Two of these guide the moving half of a phone clamp and carry the springs that pull it shut; that makes 200,000 a year. Distances are from the face on which the spring pushes, with the clamp shut. The spring is 3.5 mm outside and 2.7 inside, and reaches to a shoulder of the fixed half at 58.8. A 2.2 mm slot leads through that shoulder to 60.8, where the moving half begins, with a hole of 1.98 mm, 7.7 deep, to hold this part. Behind the spring's face, the 3.8 mm wide channel goes on for 1.1 mm. The clamp opens by 35 mm, and each spring then pushes with 10 N. Indoors, moved by hand.

The spring pushes on one end and the moving half hangs on the other, so the part works in tension: a rod with a head. At 2 mm across it slides in the 2.2 slot and leaves the spring 0.35 mm all round. Ten newtons on 3.1 mm² is only 3 MPa; the diameter serves guidance, not strength.

The rod is 68.5 long under its head, which fills the 7.7 mm hole in the moving half. There it is knurled and pressed in, and a small taper at the tip helps it start. A plain end would be only 0.02 oversize; a moulded hole can vary by more than that, and the rod could then pull out. So a straight knurl runs from 61.2 to 68, 2.1 across its 20 crests. They are 0.12 over the hole, and still 0.07 over one that comes out 0.05 too wide. The knurl starts 0.4 beyond the slot, and so never rubs in it.

The head is 3.5 across, as wide as the spring, so that all of the wire's end is supported and 0.15 remains to the channel's wall. It is 1 mm thick and fits the space behind with 0.1 to spare.

Cold heading from wire forms the head in one blow, with no bar turned away; the knurl is then rolled on. Nickel plating keeps the sliding length smooth and free of rust where it shows in the open clamp.

The model, in FreeCAD:

```python
"""Guide rod with a straight knurl near its tip."""

import math

import FreeCAD as App
import Part
from FreeCAD import Vector

ROD_D = 2
ROD_HEAD_D = 3.5
ROD_HEAD_T = 1
ROD_L = 68.5
KNURL_D = 2.1  # across the crests
KNURL_Z = 61.2
KNURL_L = 6.8

head = Part.makeCylinder(ROD_HEAD_D / 2, ROD_HEAD_T, Vector(0, 0, -ROD_HEAD_T))
head = head.makeFillet(0.2, [e for e in head.Edges if abs(e.CenterOfMass.z + ROD_HEAD_T) < 0.01])
shank = Part.makeCylinder(ROD_D / 2, ROD_L - 0.3)
tip = Part.makeCone(ROD_D / 2, ROD_D / 2 - 0.15, 0.3, Vector(0, 0, ROD_L - 0.3))

# Straight knurl that holds in the moving half; the corners of five squares are its 20 crests
crest_r = KNURL_D / 2
valley_r = crest_r * math.cos(math.radians(45)) / math.cos(math.radians(36))
points = []
for i in range(40):
    radius = valley_r if i % 2 else crest_r
    turn = math.radians(9 * i)
    points.append(Vector(radius * math.cos(turn), radius * math.sin(turn), KNURL_Z))
knurl = Part.Face(Part.makePolygon(points + points[:1])).extrude(Vector(0, 0, KNURL_L))

rod = head.multiFuse([shank, tip]).removeSplitter()
rod = rod.fuse(knurl).removeSplitter()

result = rod
Part.show(result)
```
